Two upright shafts in an instrument, one under a magazine and one over an oven block, each need a housing that hangs from a 3 mm plate. One design must serve both.

Datum: the plate's underside, z up.

- Plate: hole of 32.0 mm in one case, 32.2 in the other; three M3 threads on a 22 mm radius at 30, 150 and 270 degrees.
- Two 6001 bearings, 12 × 28 × 8, at z = -12 to -4 and -40 to -32. A 20 mm collar on the shaft parts their inner rings, a loose 19.9 mm spacer their outer rings.
- The shaft goes in from below with its bearings on.
- Other parts turn from z = -46 downwards. A motor's side stands 26.4 mm from the axis.
- Load: 50 N downwards, 193 mm off the axis.
- 600 a year.

Everything that matters is concentric, so it is turned from aluminium bar, with spigot and bearing bore on one axis.

A 31.95 mm spigot, 2.5 mm high, centres it in either plate and stays below the plate's top. The 28 mm bore runs up to a shoulder at z = -3.8. A circlip groove starts at z = -40 and is 0.1 mm wider than its clip, so the bearings' 36 mm stack has 0.3 mm of end play and isn't preloaded. The shaft drops out downwards once the circlip is off.

The tilting load is 50 × 193 = 9,650 N mm. Over the 28 mm between bearing centres that puts 345 N on each seat, little for a wall 4 mm thick.

The flange is 52 mm across, just inside the motor's side, and 6 mm thick. Its 3.4 mm holes lie far enough out for M3 cap heads to clear the 36 mm body. The lower end stops at z = -44.5, 1.5 mm short of the turning parts.

The model, in build123d:

```python
"""Bearing housing."""

import math
from build123d import *

CUT = Mode.SUBTRACT
ON_BASE = (Align.CENTER, Align.CENTER, Align.MIN)
CLEAR = {2.5: 2.9, 3: 3.4, 4: 4.5, 5: 5.5, 6: 6.6}


def polar(r, angle, centre=(0, 0)):
    return centre[0] + r * math.cos(math.radians(angle)), centre[1] + r * math.sin(math.radians(angle))


def ring(r, count, start=0, centre=(0, 0)):
    return [polar(r, start + 360 * k / count, centre) for k in range(count)]


BEARING = (12, 28, 8)
BEARING_Z = (-12, -40)  # below the housing's flange face
HOUSING_SCREWS, HOUSING_SPIGOT, HOUSING_FLANGE = ring(22, 3, 30), 32, 6


def disc(d, z0, z1, at=((0, 0),), mode=Mode.ADD):
    with Locations(*[(x, y, min(z0, z1)) for x, y in at]):
        Cylinder(d / 2, abs(z1 - z0), align=ON_BASE, mode=mode)


def half_section(outside, inside=()):
    """The sketch of a turned piece, from its outside and its bore, each as (diameter, z) rising."""
    inside = list(inside) or [(0, outside[0][1]), (0, outside[-1][1])]
    points = [(d / 2, z) for d, z in list(outside) + inside[::-1]]
    with BuildSketch(Plane.XZ) as sketch:
        Polygon(*[p for p, q in zip(points, points[1:] + points[:1]) if p != q], align=None)
    return sketch.sketch


HOUSING = ([(35, -44.5), (36, -44), (36, -HOUSING_FLANGE), (52, -HOUSING_FLANGE), (52, 0), (HOUSING_SPIGOT - 0.05, 0), (HOUSING_SPIGOT - 0.05, 2), (HOUSING_SPIGOT - 1, 2.5)],
           [(29, -44.5), (BEARING[1], -44), (BEARING[1], -3.8), (24, -3.8), (24, 2.5)])
CIRCLIP_GROOVE = (29.4, BEARING_Z[1] - 1.3, BEARING_Z[1])  # DIN 472, 28 x 1.2

with BuildPart() as housing:
    revolve(half_section(*HOUSING), Axis.Z)
    disc(*CIRCLIP_GROOVE, mode=CUT)
    disc(CLEAR[3], -HOUSING_FLANGE, 0, HOUSING_SCREWS, CUT)

result = housing.part
```
